One frame holds all the works of a robot head's right eye, as the viewer sees it: six micro servos, the lids, the eyeball's gimbal and two brow levers. Datum: midway between the eyes, x outward, y to the rear, z up; the eye is at x = 31.5.

- Servos: case 23 x 10 with the axis 5 mm from its front end, 2.2 mm ear screws 28 apart (7.5 in front of the axis, 20.5 behind it), horn face 12 mm from the ears' underside, 45 N at the horn. Axes at y = 38: z = -21, 7 and 35 with horn faces at x = 5.5; z = -7, 21 and 49 at x = 33.9.
- Lids: a 3 x 16 pin along x through y = z = 0, held at both ends, with x = 2.9 to 14.1 free.
- Gimbal: M2 shoulder screw on the same axis, seat at x = 29.
- Brow levers: M2 shoulder screws at y = 14, z = 24, seats at x = 10.25 and 29.1.
- Deck at z = -34: M3 threads at (45, 31) and (45, 56), 3.2 mm locating holes 14 mm further in.
- Face shell: 2.9 mm screws at x = 53, y = 65.5, z = 21 and -22.
- 50 a year, no tooling.

The horns work in two planes, 28.4 mm apart. One upright rib between them, from x = 17.5 to 21.9, serves both: the servos stand one over the other and face inward and outward in turn. At 14 mm steps, with windows 10.4 mm high, 3.6 mm of rib is left between neighbours.

Pivots, rib, foot and outrigger point in every direction, so the frame is sintered in PA12 as one piece. That also fixes the pivots to the servos without any adjustment.

A fork with blades at x = 0.4 to 2.85 and 14.2 to 17.1 holds the lids' pin at both ends; its seat is reamed to 2.97 mm for a press fit. The bore is drawn at 2.7 mm, because a sintered hole scatters by some 0.2 mm: one drawn at 2.95 mm would leave the reamer only 0.02 mm, and if it came out wide it would hold the pin loosely. From 2.7 mm, even a hole that comes out at 2.9 mm leaves the reamer 0.07 mm. The shoulder screws of gimbal and brows seat on brass inserts, because nylon alone would let them sink in.

The foot is 3 mm thick, with two tapered pegs that find the deck's holes. An outrigger with a window in it reaches out to the face shell's screws.

The model, in CadQuery:

```python
"""Right eye frame."""

import cadquery as cq

EYE_X = 31.5
DECK_Z, DECK_T = -37, 3.04
DECK_TOP = DECK_Z + DECK_T
SERVO_L = 23
SERVO_W = 10
SERVO_NOSE = 5
SERVO_HOLES = (7.5, -20.5)
HORN_FACE = 12
PILOT_22 = 1.7
PILOT_29 = 2.3
INSERT, INSERT_BOSS = (3, 4), 6.4  # each shoulder screw in nylon seats on a brass insert M2
HUB_T = 4.5
SHAKE = 0.25
RIB_T = 4
RIB_BOSS = 1.5
HUB_SHOULDER = HUB_T + 2 * SHAKE
GIMBAL_T = 4.76
RIB_X, RIB_Y, STACK_Y, STACK_Z, STACK_STEP = 17.5, (26, 69), 38, -21, 14
INNER_FACE, OUTER_FACE = RIB_X - HORN_FACE, EYE_X + GIMBAL_T / 2
EYE_RIB, STEM_FACE = (RIB_X, OUTER_FACE - HORN_FACE), EYE_X - HUB_SHOULDER / 2
LID_PIN = (3, 16)
LID_FORK = [(0.4, 2.85), (14.2, 17.1)]
BROW_PIVOT = (14, 24)
EYE_FOOT, SHELL_SCREWS, SHELL_PAD = [(45, 31), (45, 56)], [(65.5, 21), (65.5, -22)], 53
FRAME_T = 3
X, Y, Z = cq.Vector(1, 0, 0), cq.Vector(0, 1, 0), cq.Vector(0, 0, 1)


def block(x, y, z):
    """A box between two values each of x, y and z."""
    center = tuple((a + b) / 2 for a, b in (x, y, z))
    return cq.Workplane("XY", origin=center).box(*(abs(b - a) for a, b in (x, y, z)))


def peg(start, way, length, d):
    """A round boss, or a flat-bottomed hole."""
    return cq.Workplane(obj=cq.Solid.makeCylinder(d / 2, length, cq.Vector(*start), way))


def bore(start, way, length, d, lead=0.3):
    """A hole with a lead-in at its mouth."""
    mouth = cq.Solid.makeCone(d / 2 + lead, d / 2, lead, cq.Vector(*start), way)
    return peg(start, way, length, d).union(cq.Workplane(obj=mouth))


def servo_seat(frame, place):
    """Window and two bossed pilot holes for a face servo."""
    deep = RIB_T + RIB_BOSS
    holes = [(x, 0) for x in SERVO_HOLES]
    middle = SERVO_NOSE - SERVO_L / 2
    bosses = cq.Workplane(place).workplane(offset=-deep).pushPoints(holes).circle(2.5).extrude(deep - 1)
    window = cq.Workplane(place).center(middle, 0).rect(SERVO_L + 0.4, SERVO_W + 0.4).extrude(-deep)
    mouth = cq.Workplane(place).center(middle, 0).rect(SERVO_L + 1.2, SERVO_W + 1.2).extrude(-0.4, taper=45)
    pilots = cq.Workplane(place).pushPoints(holes).circle(PILOT_22 / 2).extrude(-6)
    return frame.union(bosses).cut(window).cut(mouth).cut(pilots)


def insert_hole(at, way):
    return peg(at, way, INSERT[1] + 1, INSERT[0])


def eye_frame_pegs():
    return [(x - 14, y) for x, y in EYE_FOOT]


EYE_STACK = ["lower lid", "eye yaw", "upper lid", "eye pitch", "inner brow", "outer brow"]


def eye_seat(name):
    """The servos stand one over the other and look inward and outward in turn."""
    k = EYE_STACK.index(name)
    return cq.Plane(
        origin=(EYE_RIB[k % 2], STACK_Y, STACK_Z + k * STACK_STEP),
        xDir=(0, -1, 0),
        normal=(1 if k % 2 else -1, 0, 0),
    )


def make_right_eye_frame():
    top = STACK_Z + 5 * STACK_STEP + 8
    frame = (
        cq.Workplane("YZ", origin=(EYE_RIB[0], 0, 0))
        .polyline([
            (RIB_Y[0], DECK_TOP), (RIB_Y[1], DECK_TOP), (RIB_Y[1], 28), (RIB_Y[1] - 7, top),
            (RIB_Y[0], top), (RIB_Y[0], 36), (BROW_PIVOT[0], BROW_PIVOT[1] + 3),
            (BROW_PIVOT[0], BROW_PIVOT[1] - 3), (18, 14), (18, -6), (RIB_Y[0], -14),
        ])
        .close()
        .extrude(EYE_RIB[1] - EYE_RIB[0])
    )
    frame = frame.union(block((RIB_X, 50), RIB_Y, (DECK_TOP, DECK_TOP + FRAME_T)))

    # outrigger for the face shell
    depth = 2 * (RIB_Y[1] - SHELL_SCREWS[0][0])
    opening = (
        cq.Workplane("XZ", origin=(0, RIB_Y[1], 0))
        .center(34.5, -4.5)
        .rect(20, 47)
        .extrude(depth)
        .edges("|Y")
        .fillet(5)
    )
    outrigger = (
        cq.Workplane("XZ", origin=(0, RIB_Y[1], 0))
        .polyline([(RIB_X, DECK_TOP), (50, DECK_TOP), (SHELL_PAD, -27), (SHELL_PAD, 25), (RIB_X, 25)])
        .close()
        .extrude(depth)
        .cut(opening)
    )
    frame = frame.union(outrigger)

    for x0, x1 in (*LID_FORK, (STEM_FACE - HUB_T, STEM_FACE)):  # pivots of the lids and of the gimbal
        lever = (
            cq.Workplane("YZ", origin=(x0, 0, 0))
            .center(10, 0)
            .slot2D(20 + INSERT_BOSS, INSERT_BOSS)
            .extrude(x1 - x0)
        )
        frame = frame.union(lever)
    frame = frame.union(block((LID_FORK[0][0], STEM_FACE), (18, 23.5), (-INSERT_BOSS / 2, INSERT_BOSS / 2)))
    # reamed to 2.97: a sintered hole scatters by 0.2
    frame = frame.cut(bore((LID_FORK[0][0], 0, 0), X, LID_FORK[1][1] - LID_FORK[0][0], LID_PIN[0] - 0.3))

    brow = (INNER_FACE + HUB_T + SHAKE, OUTER_FACE - HUB_T - SHAKE)
    frame = frame.union(peg((brow[0], *BROW_PIVOT), X, brow[1] - brow[0], 7))
    for at, way in (((STEM_FACE, 0, 0), -X), ((brow[0], *BROW_PIVOT), X), ((brow[1], *BROW_PIVOT), -X)):
        frame = frame.cut(insert_hole(at, way))

    for name in EYE_STACK:
        frame = servo_seat(frame, eye_seat(name))

    for at in EYE_FOOT:
        frame = frame.cut(peg((*at, DECK_TOP), Z, FRAME_T, 3.3))
    for at in eye_frame_pegs():
        frame = frame.union(cq.Workplane(obj=cq.Solid.makeCone(1.5, 1.3, 2.5, cq.Vector(*at, DECK_TOP), -Z)))
    for y, z in SHELL_SCREWS:
        frame = frame.cut(peg((SHELL_PAD, y, z), -X, 7.5, PILOT_29))
    return frame


result = make_right_eye_frame()
```
